A toy gear drive has a cross-shaped shaft that must not slide out of its bearing, and this collar alone stops it in one direction. The bearing's end face is the datum: it is an ABS ring from 6.2 to 7.1 mm in diameter, and the shaft sticks out 8.4 mm beyond it. The outer 4 mm of the shaft must stay free for another piece. The shaft is acetal, 4.78 mm over ribs 1.83 mm thick. About 3 N tries to pull the collar along it, yet a child must be able to push it on, either way round, and take it off with no more than 15 N. The collar turns with the shaft and should also guide a cord or band up to 1.5 mm thick. It is used indoors, ungreased, in dry and damp air, and 500,000 a year are wanted.

With 8.4 mm of shaft and 4 mm to keep free, the collar can be half a grid unit long: 3.9 mm, set 0.2 mm off the bearing so that the shaft spins. Its 7.4 mm diameter covers the bearing's ring.

The short hole has to hold alone, so it is 0.07 mm tight over one pair of ribs, at 4.71 mm. Over the other pair it measures 4.86 mm, which gives the wall room to bend. The middle three quarters run straight, and both mouths flare, so it goes on either way round. I estimate that it slides at 6 to 7 N, to be tested.

ABS suits the grip, as nylon's swelling in damp air could use up about half of it. The collar is injection moulded round a fixed cross core. Two slides form the cord groove, 1.6 mm wide with a round bottom 5.9 mm across.

The part in CadQuery (millimetres):

```python
"""Half bush, along Z with its middle at the origin; the bearing's end face is 2.15 mm from there, at either end."""

import math

import cadquery as cq

GRID = 8
PLAY = 0.2  # a piece of whole units is this much shorter than its room on the grid
UNIT = GRID - PLAY
HALF_UNIT = UNIT / 2
AXLE_D, RIB, RIB_R = 4.78, 1.83, 0.25  # the system's axles measure 4.75 to 4.80 over ribs of 1.80 to 1.85
GRIP, HALF_BUSH_GRIP = 0.05, 0.07  # interference over the tips of one pair of ribs
TIP_ROOM, FLANK_ROOM = 0.08, 0.07  # at the other tips and the gripped ribs' flanks, which move in
LEAD_IN = 0.15  # flare at both mouths of a gripping hole
GRIP_LAND = 0.75  # share of a gripping hole that runs straight, between its lead-ins
BOSS_D = 7.4
WAIST_D = 5.9
EDGE_R = 0.15
GROOVE_W = 1.6


def mirrored(points):
    """Half a profile, followed by its mirror image."""
    return points + [(r, -z) for r, z in reversed(points)]


def tip_corner(along, across, half_width):
    """The rounded corner of a rib's tip: its angle on the ellipse, and its arc from the ellipse to the flank."""
    low, high = 0, math.pi / 2
    for _ in range(60):
        t = (low + high) / 2
        size = math.hypot(across * math.cos(t), along * math.sin(t))
        nx, ny = across * math.cos(t) / size, along * math.sin(t) / size
        if across * math.sin(t) - RIB_R * ny < half_width - RIB_R:
            low = t
        else:
            high = t
    x, y = along * math.cos(t), across * math.sin(t)
    cx, cy = x - RIB_R * nx, y - RIB_R * ny
    k = RIB_R / math.hypot(nx, ny + 1)
    return math.degrees(t), [(x, y), (cx + k * nx, cy + k * (ny + 1)), (cx, half_width)]


def oval_cross(grip, flare, z):
    """The section of a gripping hole: tighter than the axle along Y, and clear of it along X."""
    a, b = (AXLE_D + TIP_ROOM) / 2 + flare, (AXLE_D - grip) / 2 + flare
    hx, hy = (RIB + FLANK_ROOM) / 2 + flare, RIB / 2 + flare
    t1, x_tip = tip_corner(a, b, hy)
    t2, y_tip = tip_corner(b, a, hx)
    t2 = 90 - t2

    # one quadrant, from the tip on X to the tip on Y
    k = RIB_R * (1 - math.sqrt(0.5))
    inner = [(hx + RIB_R, hy), (hx + k, hy + k), (hx, hy + RIB_R)]
    quadrant = x_tip + inner + [(x, y) for y, x in reversed(y_tip)]
    quadrants = [
        quadrant,
        [(-x, y) for x, y in reversed(quadrant)],
        [(-x, -y) for x, y in quadrant],
        [(x, -y) for x, y in reversed(quadrant)],
    ]
    tips = [(0, t1), (t2, 180 - t2), (180 - t1, 180 + t1), (180 + t2, 360 - t2)]

    section = cq.Workplane("XY", origin=(0, 0, z)).moveTo(a, 0)
    for (start, stop), p in zip(tips, quadrants):
        section = (
            section.ellipseArc(a, b, start, stop)
            .threePointArc(p[1], p[2])
            .lineTo(*p[3])
            .threePointArc(p[4], p[5])
            .lineTo(*p[6])
            .threePointArc(p[7], p[8])
        )
    return section.ellipseArc(a, b, 360 - t1, 360).wire().val()


def land_end(length):
    """How far a gripping hole runs straight on each side of its middle."""
    return GRIP_LAND * length / 2


def gripping_hole(length, grip=GRIP):
    """An oval cross hole along Z. The axle springs the wall round, which then grips from lead-in to lead-in."""
    sections = [
        oval_cross(grip, flare, z)
        for flare, z in mirrored([(LEAD_IN, length / 2), (0, land_end(length))])
    ]
    return cq.Workplane(obj=cq.Solid.makeLoft(sections, True))


rim, end, lip = BOSS_D / 2, HALF_UNIT / 2, GROOVE_W / 2
collar = (
    cq.Workplane("XZ")
    .moveTo(rim, lip)
    .lineTo(rim, end)
    .lineTo(0, end)
    .lineTo(0, -end)
    .lineTo(rim, -end)
    .lineTo(rim, -lip)
    .threePointArc((WAIST_D / 2, 0), (rim, lip))
    .close()
    .revolve(360, (0, 0, 0), (0, 1, 0))
    .edges(cq.selectors.RadiusNthSelector(-1))
    .fillet(EDGE_R)
    .cut(gripping_hole(HALF_UNIT, HALF_BUSH_GRIP))
)

result = collar
```
